The lower half of a toy's twin gearbox is split level with the wheel axle, and a lid closes it from above. From the axle's middle, with x across and y rearward, each motor (20 wide, 15 high, 25 long, front boss 6 x 1.6, rear boss 10 x 2.3, with a 2 mm shaft from 9.5 before its face to 1.2 past the rear boss) has its face at x = ±29.3 and its shaft at y = 13.25; gears of radius 11.3 turn about y = 0 and -13.25 between x = ±31.1 and ±40.2, then a 10 mm clutch, and a 7 mm wheel hub begins at x = ±48.7. The output shaft's 2 mm inner end starts at x = ±28.6, and the 2 mm pin of the gear at y = -13.25 runs from ±29.7 to ±41.7. The lid's 2 x 6 screws stand at (0, 4.6), (0, 21.9) and (±27, -16). Chassis posts end 1.6 below the axle at (±11, -3.5) and (±25.5, -21.5), and the chassis's end walls, at x = ±42.9 to ±44.5, end 4 below it, with a notch of radius 7.3 about the axle for the clutch's housing; each wheel bears 2.5 N and up to 0.09 N m, the toy falls 850 mm in test, and 200,000 are made yearly.

All shafts lie in the split plane, so every bearing is a half-round seat that the mould's core forms without slides. That suits an ABS moulding with 1.5 mm walls, and lets a worker lay the trains in from above.

The gear rooms have a radius of 12.1 mm, 0.8 more than the gears. The motors have 0.1 mm of play. A rib beside the second gear keeps it in its track.

Both wheels together twist the case with 0.18 N m. The ears stand on two lines 18 mm apart, so the twist puts about 10 N on each line. The wheels' 5 N, 3.5 mm behind the nearer line, adds 6 N there, so its two ears share up to 16 N; all four are 1.6 mm thick, with 1.1 mm gussets.

A fall is much harder on it. A pad 21.6 mm wide at each bearing therefore ends 0.05 mm above the chassis's end wall, which takes a blow from above before the ears bend; one from below goes through the lid's pad into the cover. The hub runs in a 7.25 mm seat.

Solid pads are too thick for the moulding: with the gear room's end wall they make lumps of 3.9 mm, before and behind each hub, which sink and spoil the 0.05 mm gap. Each is therefore cored from the split face by a slot 2.4 mm deep, from x = ±42 to ±42.9 and from 7.2 to 9.3 mm off the axle, which leaves walls of about 1.5 mm. The outer one stands right over the chassis's end wall, and takes the blow down to it.

The model, in FreeCAD:

```python
"""Gear case."""

import math
import FreeCAD as App
import Part
from FreeCAD import Vector

LEFT, RIGHT = 1, -1
SIDES = (LEFT, RIGHT)
X = Vector(1, 0, 0)
Z = Vector(0, 0, 1)
DOWN = Vector(0, 0, -1)
wall = 1.6
draft = 1
pin_draft = 0.6
inside_r = wall / 2
small_screw = dict(pilot=1.6, clear=2.3, boss=4.2)
wheel_r = 32
axle_z = wheel_r
hub_d = 7
seam_z = 28
base_half = 44.5
module = 0.5
pinion_teeth = 9
wheel_teeth = 44
centres = module * (pinion_teeth + wheel_teeth) / 2
motor_d, motor_flats, motor_length = 20, 15, 25  # size 130 can
motor_shaft = 9.5
motor_boss = 2.3
motor_x, case_wall = 29.3, 1.5
gear_pin_d = 2
second_gear_x = 34
output_gear_x = 38
output_face, chamber_end, chamber_r = 2.2, 40.5, 12.1
dog_length = 3
dog_x = output_gear_x + output_face
clutch_spring_length = 5.5
hub_x = dog_x + dog_length + clutch_spring_length
nose_r = 7.1
shaft_x = 28.6
lid_screws = [(0, 4.6), (0, 21.9), (27, -16), (-27, -16)]
case_ears = [(11, -3.5), (25.5, -21.5)]
ear_width, ear_gusset = 7.6, 1.1
pad_half = 10.8
pad_slot_depth = 2.4  # leaves a floor of about a wall's thickness
VIEWS = {
    "x": lambda u, v, at: Vector(at, u, v),
    "y": lambda u, v, at: Vector(u, at, v),
    "z": lambda u, v, at: Vector(u, v, at),
}


def tan(angle):
    return math.tan(math.radians(angle))


def box_outline(x0, x1, y0, y1):
    return [(x0, y0), (x1, y0), (x1, y1), (x0, y1)]


def shifted(points, by):
    """A closed line of points moved sideways, to the right of its way, with mitred corners."""
    spots, moved = [Vector(x, y, 0) for x, y in points], []
    for k, spot in enumerate(spots):
        before = spot - spots[k - 1]
        after = spots[(k + 1) % len(spots)] - spot
        a, b = before.normalize().cross(Z), after.normalize().cross(Z)
        corner = spot + (a + b) * (by / (1 + a.dot(b)))
        moved.append((corner.x, corner.y))
    return moved


def grown(outline, by):
    area = sum(a[0] * b[1] - a[1] * b[0] for a, b in zip(outline, outline[1:] + outline[:1]))
    return shifted(outline, math.copysign(1, area) * by)


def prism(axis, outline, start, end, taper=0):
    """An outline seen along the axis, drawn from start to end; it shrinks by taper on the way."""
    place = VIEWS[axis]

    def drawn(points, at):
        spots = [place(u, v, at) for u, v in points]
        return Part.makePolygon(spots + spots[:1])

    if taper:
        shrink = abs(end - start) * tan(taper)
        return Part.makeLoft([drawn(outline, start), drawn(grown(outline, -shrink), end)], True, True)
    return Part.Face(drawn(outline, start)).extrude(place(0, 0, end - start))


def pin(at, way, d, length, widen=0):
    """A round pin, d across at its start, that widens by an angle."""
    if widen:
        return Part.makeCone(d / 2, d / 2 + length * tan(widen), length, Vector(*at), way)
    return Part.makeCylinder(d / 2, length, Vector(*at), way)


def pair(*shapes):
    """Features of the left side, with their mirror images."""
    return [copy for shape in shapes for copy in (shape, shape.mirror(Vector(0, 0, 0), X))]


def twins(places):
    return [(side * x, *rest) for x, *rest in places for side in SIDES]


def trough(y0, y1, r, x0, x1, corner, height=None):
    """The lower part of a round-ended chamber along x, with draft on its ends and their corners rounded."""
    start, length = x0 - 1, x1 - x0 + 2
    if y1 > y0:
        slot = [
            Part.LineSegment(Vector(start, y0, -r), Vector(start, y1, -r)),
            Part.Arc(Vector(start, y1, -r), Vector(start, y1 + r, 0), Vector(start, y1, r)),
            Part.LineSegment(Vector(start, y1, r), Vector(start, y0, r)),
            Part.Arc(Vector(start, y0, r), Vector(start, y0 - r, 0), Vector(start, y0, -r)),
        ]
        bar = Part.Face(Part.Wire([line.toShape() for line in slot])).extrude(X * length)
    else:
        bar = Part.makeCylinder(r, length, Vector(start, y0, 0), X)
    high = height or r + 1
    lean = high * tan(pin_draft)
    top = 1  # runs past the seam at z = 0, where the case is cut off
    over = top * tan(pin_draft)
    sides = [(x0 - over, top), (x0 + lean, -high), (x1 - lean, -high), (x1 + over, top)]
    chamber = bar.common(prism("y", sides, -40, 40)).Solids[0]
    if corner:
        ends = [face for face in chamber.Faces if abs(face.normalAt(0, 0).x) > 0.99]
        edges = [edge for face in ends for edge in face.Edges if edge.CenterOfMass.z < top - 0.01]
        chamber = chamber.makeFillet(corner, edges)
    return chamber


def gear_chambers(grow):
    """The gearbox's rooms about the axle: motors behind it, second gears before it. With grow, their walls."""
    gears, corner = motor_x + case_wall - grow, 0 if grow else inside_r
    motors = trough(centres, centres, motor_d / 2 + 0.1 + grow, -motor_x - 0.1 - grow, motor_x + 0.1 + grow, corner, motor_flats / 2 + 0.1 + grow)
    train = trough(-centres, 0, chamber_r + grow, gears, chamber_end + 1.4 * grow, corner)
    pinion = trough(0, centres, 3.6 + grow, gears, motor_x + motor_shaft + 0.6 + grow, corner)
    clutch = trough(0, 0, nose_r - case_wall + grow, chamber_end - 1, hub_x + 0.5 + grow, corner)
    return motors.fuse(pair(train, pinion, clutch)).removeSplitter()


def shaft_seats():
    seats = [(motor_x - 1, centres, 6.15, 3), (shaft_x - 0.5, 0, gear_pin_d + 0.12, 4), (hub_x, 0, hub_d + 0.25, 4), (motor_x + 0.3, -centres, gear_pin_d, 12.2)]
    return pair(*(pin((x, y, 0), X, d, length) for x, y, d, length in seats))


def bearing_pads(height):
    return pair(prism("z", box_outline(chamber_end + 1, base_half - 0.1, -pad_half, pad_half), 0, height, pin_draft))


def case_ear(reach):
    """An ear about its screw, with a gusset under each edge; it meets the case's wall that far along y."""
    half = ear_width / 2
    ear = prism("z", box_outline(-half, half, -3.2, reach), 0, -wall)
    slope = prism("x", [(-3.2, 0), (-3.2, -wall), (reach - 1, -7), (reach + 3, -7), (reach + 3, 0)], -half, half)
    gussets = [slope.common(prism("z", box_outline(way * half, way * (half - ear_gusset), -4, reach + 3), -wall / 2, -8, pin_draft)) for way in SIDES]
    return ear.fuse(gussets).removeSplitter()


behind, before = case_ears
features = pair(pin((motor_x - 1, -centres, 0), X, 5, 2))
features += [pin((x, y, 0), DOWN, small_screw["boss"] + 1.2, 7, -draft) for x, y in lid_screws[2:]]
for side in SIDES:
    features.append(case_ear(6.2).translated(Vector(side * behind[0], behind[1], 0)))
    features.append(case_ear(4.6).rotated(Vector(0, 0, 0), Z, -90 * side).translated(Vector(side * before[0], before[1], 0)))
features += pair(prism("z", box_outline(motor_x - 1.5, motor_x + 1, before[1] + 3.2, lid_screws[2][1] + 1.4), 0, -6.9, draft))
features += bearing_pads(seam_z + 0.05 - axle_z)
case = gear_chambers(case_wall).fuse(features).removeSplitter()

inside = [pin((x, y, 0.5), DOWN, small_screw["boss"], 10, draft) for x, y in lid_screws[:2]]
between = motor_x - motor_length - motor_boss - 0.1  # a rib between the motors' bosses, under their shafts
inside.append(prism("z", box_outline(-between, between, centres - 0.7, centres + 0.7), -1.6, -9, -pin_draft))
inside += pair(prism("z", box_outline(motor_x + 1, second_gear_x - 0.4, -centres - 3.6, -centres - 2.6), 0.5, -13, -pin_draft))  # keeps the second gear in its track
case = case.cut(Part.makeBox(120, 80, 20, Vector(-60, -40, 0)))
case = case.cut(gear_chambers(0).cut(inside)).removeSplitter()

holes = [pin((x, y, 0), DOWN, small_screw["pilot"], 5.6 if x else 5.2) for x, y in lid_screws]
holes += [pin((x, y, 0), DOWN, small_screw["clear"], 2) for x, y in twins(case_ears)]
# Slots core the pads before and behind each hub, so that they don't sink
holes += pair(*(prism("z", box_outline(chamber_end + case_wall, base_half - 0.1 - case_wall, way * (nose_r + 0.1), way * (pad_half - case_wall)), 0.5, -pad_slot_depth, pin_draft) for way in SIDES))
case = case.cut(holes + shaft_seats()).removeSplitter()

result = case
Part.show(result)
```
